A colour sensor has a lamp and a light receiver side by side, both facing forward, 3.8 mm to either side of the sensor's axis. Each needs a lens, and the same lens must serve both. Lamp light and the receiver's view must cross on a brick about 10 mm in front.

The front wall is 1.4 mm thick, with a 5.94 mm hole on each optical axis. From the wall's outer face, the lamp's and receiver's domes begin 6.5 mm behind. A 1.0 mm thick partition runs along the sensor's axis between the lenses and may be used to set their angle. A rib behind each lens, 2.45 mm from the outer face, stops it from backing out; it starts 3.1 mm above the optical axis. A second rib crosses the partition 5.95 mm from the outer face, and reaches 1.5 mm to either side of the sensor's axis.

The lenses are fitted from inside, and children will touch the fronts. We use 300,000 a year.

A centred lens would send its light straight ahead, and the two would never meet. So I cut the curved face off-centre, from a sphere of 8.5 mm radius centred on the sensor's axis. Two equal lenses, turned to face each other, then act as parts of one large lens.

Clear polycarbonate stands up to fingers and knocks, and moulds to a finished surface. With its index of 1.585 the focal length is 8.5 / 0.585 = 14.5 mm. The full lens would be 6.2 mm thick on the axis, so light near the axis crosses 14.5 − 6.2 / 1.585 = 10.6 mm from the flat front. By the law of refraction, the middle of each beam, 3.8 mm out, is bent more and crosses at 9.8 mm, which still suits the brick.

A 6.0 mm spigot presses into the hole and stands 0.3 mm proud. Behind the wall sits a flange 7.4 mm across and 1 mm thick, 0.05 mm short of the first rib; the curved face ends just short of the second. The flange has a flat 0.2 mm from the partition, which keeps the lens from turning. The mould parts and is gated at the flange, away from the optical faces.

The part in FreeCAD (millimetres):

```python
"""Lens. Its x points away from the sensor's axis, on which the centre of its curved face lies.
Its z points into the sensor from the front wall's inner face, 1.4 mm behind the outer one."""

import math
import FreeCAD as App
import Part
from FreeCAD import Vector

DRAFT = 1
SENSOR_WALL = 1.4
LENS_D = 6
LENS_Y = 3.8
LENS_FLANGE = 1
LENS_R, BAFFLE_T = 8.5, 1  # both lenses are cut from one sphere on the sensor's axis, so their beams cross 10 mm ahead


def drafted(d, z0, z1, angle=DRAFT):
    """The disc, true to size at z0, drawn to z1 with draft."""
    h = z1 - z0
    return Part.makeCone(d / 2, d / 2 - h * math.tan(math.radians(angle)), h, Vector(0, 0, z0))


def block(x0, x1, y0, y1, z0, z1):
    return Part.makeBox(x1 - x0, y1 - y0, z1 - z0, Vector(x0, y0, z0))


def turned(*profile):
    """A solid of revolution about z, from (radius, z) corners."""
    points = [Vector(x, 0, z) for x, z in profile]
    face = Part.Face(Part.makePolygon(points + points[:1]))
    return face.revolve(Vector(0, 0, 0), Vector(0, 0, 1), 360)


LENS_TOP = LENS_FLANGE + 0.1 + LENS_R - math.sqrt(LENS_R ** 2 - (LENS_Y + LENS_D / 2) ** 2)

r = LENS_D / 2
lens = drafted(LENS_D, LENS_FLANGE, LENS_TOP)
sphere = Part.makeSphere(LENS_R)
sphere.Placement = App.Placement(Vector(-LENS_Y, 0, LENS_TOP - LENS_R), App.Rotation(Vector(0, 0, 1), 180))
lens = lens.common(sphere)
lens = lens.fuse(turned((0, -SENSOR_WALL - 0.3), (r - 0.3, -SENSOR_WALL - 0.3), (r, -SENSOR_WALL), (r, 0), (r + 0.7, 0), (r + 0.7, LENS_FLANGE), (0, LENS_FLANGE)))
lens = lens.cut(block(-LENS_D, BAFFLE_T / 2 + 0.2 - LENS_Y, -LENS_D, LENS_D, 0, LENS_FLANGE))

result = lens.removeSplitter()
Part.show(result)
```
